- A vertical bearing housing turns round a fixed spindle; this part closes its top against dust and drives the outer half of a rotary air joint.
- Datum: the housing's top face. The housing is 172 mm outside, with a 139.97 mm bore.
- Below: the spindle ends 13 mm down, the bearing nut 14 mm down.
- Above: the mast's flange leaves a round opening of 148 mm.
- In the middle, the joint's standing stem rises with a 32 mm hexagon, 37 mm over its corners. It must not touch.
- The joint's body is held by two M6 × 30 screws, 76 mm apart across the axis, through rubber bushes 22 mm high. Its round part is 56 mm across, and its underside stands 14 mm above the cap.
- Load: only the joint's seal drag.
- Made 200 times a year; removed only for bearing service.

Nothing here carries the arm, so the cap needs only to stay put, keep dirt out and hold two screws. It is S235, turned from a plasma-cut blank and zinc-plated.

A plug 8 mm deep and 140.06 mm across is knocked into the 139.97 mm bore. The 0.09 mm of interference holds it without screws. It ends 5 mm above the spindle and 6 mm above the nut. A lip 144 mm wide and 2 mm thick stops it on the housing's face and passes inside the mast's 148 mm opening.

The 40 mm centre hole clears the hexagon's corners by 1.5 mm, so the stem can be screwed in through the cap. Alone, it would leave a ring open to dust, 4 mm wide at the hexagon's flats. A slit ring of soft closed-cell foam, 42 mm inside, 56 mm outside and 16 mm high, closes it: it is slipped between cap and joint body once the stem is tight, and is squeezed to 14 mm. Both turn together, and the foam clears the hexagon's corners by 2.5 mm, so it rubs on nothing.

Plug and lip make 10 mm of steel. The M6 screws reach 30 − 22 = 8 mm into it, which is enough thread and keeps their tips off the turning gap below.

The part in build123d (millimetres):

```python
"""Slew cap. Closes the housing, and turns the rotary joint with it through two rubber bushes"""

from build123d import *

CAP_PRESS = 0.09
NEST = 0.03
SLEW_BEARING = (90, 140, 32, 32, 24)
CAP_PLUG, CAP_LIP, CAP_HOLE, ROTARY_PITCH = 8, 2, 40, 76  # a slit foam ring, 42 x 56 x 16, closes the hole round the joint's stem


def section(points):
    """Half section through (radius, z) points, to be revolved about z."""
    with BuildSketch(Plane.XZ) as half:
        Polygon(*points, align=None)
    return half.sketch


def stepped(outside, inside=(), start=0, edge=0.5):
    """Half section of a turned piece: outside and inside are (diameter, up to z) from start. Every outer corner is chamfered by edge."""
    def chain(steps):
        starts = [start] + [z for _, z in steps]
        return [Vector(d / 2, z) for (d, end), begin in zip(steps, starts) for z in (begin, end)]

    outline, points = chain(outside) + chain(inside or [(0, outside[-1][1])])[::-1], []
    for before, corner, after in zip(outline[-1:] + outline, outline, outline[1:] + outline[:1]):
        come, go = corner - before, after - corner
        size = min(edge, round(0.4 * min(come.length, go.length), 1))
        broken = corner.X > 0 and come.cross(go).Z > 0 and size > 0.1
        points += [corner - come.normalized() * size, corner + go.normalized() * size] if broken else [corner]
    return section([(p.X, p.Y) for p in points])


d = SLEW_BEARING[1] - NEST
with BuildPart() as cap:
    revolve(stepped([(d + CAP_PRESS, 0), (SLEW_BEARING[1] + 4, CAP_LIP)], [(CAP_HOLE, CAP_LIP)], start=-CAP_PLUG), Axis.Z)
    with GridLocations(0, ROTARY_PITCH, 1, 2):
        Hole(6 / 2)

result = cap.part
```
